- Turns a short pulse of hot canola oil into one fine jet, straight down onto a weed.
- Screws into an aluminium block: M5 × 0.5, 5 mm of thread, fed by a 2 mm riser. The block's face is the datum.
- The nearest neighbours stand 9.45 mm away, centre to centre, and each nozzle must come out alone with a spanner.
- It may stand 4 mm proud of the face at most, as seedlings pass beneath.
- Oil at 160 °C and 4 bar; flow about 4 mL/s while open.
- Dust and plant sap outside.
- 232 in each machine, 1,392 a year.

Flow sets the hole. At 4 bar, oil of 830 kg/m³ leaves at about 31 m/s. A 0.5 mm orifice with a coefficient of 0.7 then passes 0.196 mm² × 31 m/s × 0.7 = 4.3 mL/s.

A hole that fine is best kept short, so a 1.5 mm bore comes 5.5 mm in from the thread's end and the orifice is pierced from the tip to meet it.

The head is 7 mm across and 3 mm high, which leaves 2.45 mm to the next one. Two flats, 6 mm apart, take a box spanner: a 10 mm bar with a slot 6.1 mm wide and 2 mm deep across its end. Pushed on from below, it clears the next heads by 0.95 mm. An open-ended spanner won't do: on two flats it needs half a turn between grips, and it strikes the heads on either side first. A 4.2 mm relief under the head lets it seat on the block's face.

With nearly 1,400 a year, free-cutting 303 bar suits: it is turned, threaded and parted in one run. It is then pierced, milled and passivated, and resists sap and wet.

The model, in OpenSCAD:

```openscad
// Nozzle, drawn upside down: the block's face is z = 0, and the jet leaves toward +z.

$fn = 96;
eps = 0.01;

DUCT_D = 1.5;
NOZZLE_THREAD_D = 5;

POINT = 0.3;  // length of a 118 degree drill's point, in diameters

NOZZLE_BOTTOM = -4.2;
NOZZLE_HEAD_D = 7;
NOZZLE_TOP = 3;
NOZZLE_FLATS = 6;
ORIFICE = 0.5;
ORIFICE_L = 2;
NOZZLE_BORE_L = 5.5;
NOZZLE_RELIEF_D = 4.2;
NOZZLE_RELIEF_L = 1.2;
NOZZLE_EDGE = 0.3;
NOZZLE_SHOULDER = 0.8;

// A pointed drilling from z = 0 toward +z.
module drill(d, depth) {
    rotate_extrude()
        polygon([
            [0, -eps],
            [d / 2, -eps],
            [d / 2, depth],
            [0, depth + POINT * d]
        ]);
}

// Thread at its major diameter, relief under the head, and the head, with chamfered corners.
module spindle() {
    thread_r = NOZZLE_THREAD_D / 2;
    relief_r = NOZZLE_RELIEF_D / 2;
    head_r = NOZZLE_HEAD_D / 2;

    rotate_extrude()
        polygon([
            [0, NOZZLE_BOTTOM],
            [thread_r - NOZZLE_EDGE, NOZZLE_BOTTOM],
            [thread_r, NOZZLE_BOTTOM + NOZZLE_EDGE],
            [thread_r, -NOZZLE_RELIEF_L],
            [relief_r, -NOZZLE_RELIEF_L],
            [relief_r, 0],
            [head_r - NOZZLE_EDGE, 0],
            [head_r, NOZZLE_EDGE],
            [head_r, NOZZLE_TOP - NOZZLE_EDGE],
            [head_r - NOZZLE_EDGE, NOZZLE_TOP],
            [0, NOZZLE_TOP]
        ]);
}

difference() {
    spindle();

    // duct
    translate([0, 0, NOZZLE_BOTTOM])
        drill(DUCT_D, NOZZLE_BORE_L);

    // orifice
    translate([0, 0, NOZZLE_TOP])
        mirror([0, 0, 1])
            drill(ORIFICE, ORIFICE_L);

    // flats
    for (side = [-1, 1])
        translate([-4, side * (NOZZLE_FLATS / 2 + 1) - 1, NOZZLE_SHOULDER])
            cube([8, 2, 3]);
}
```
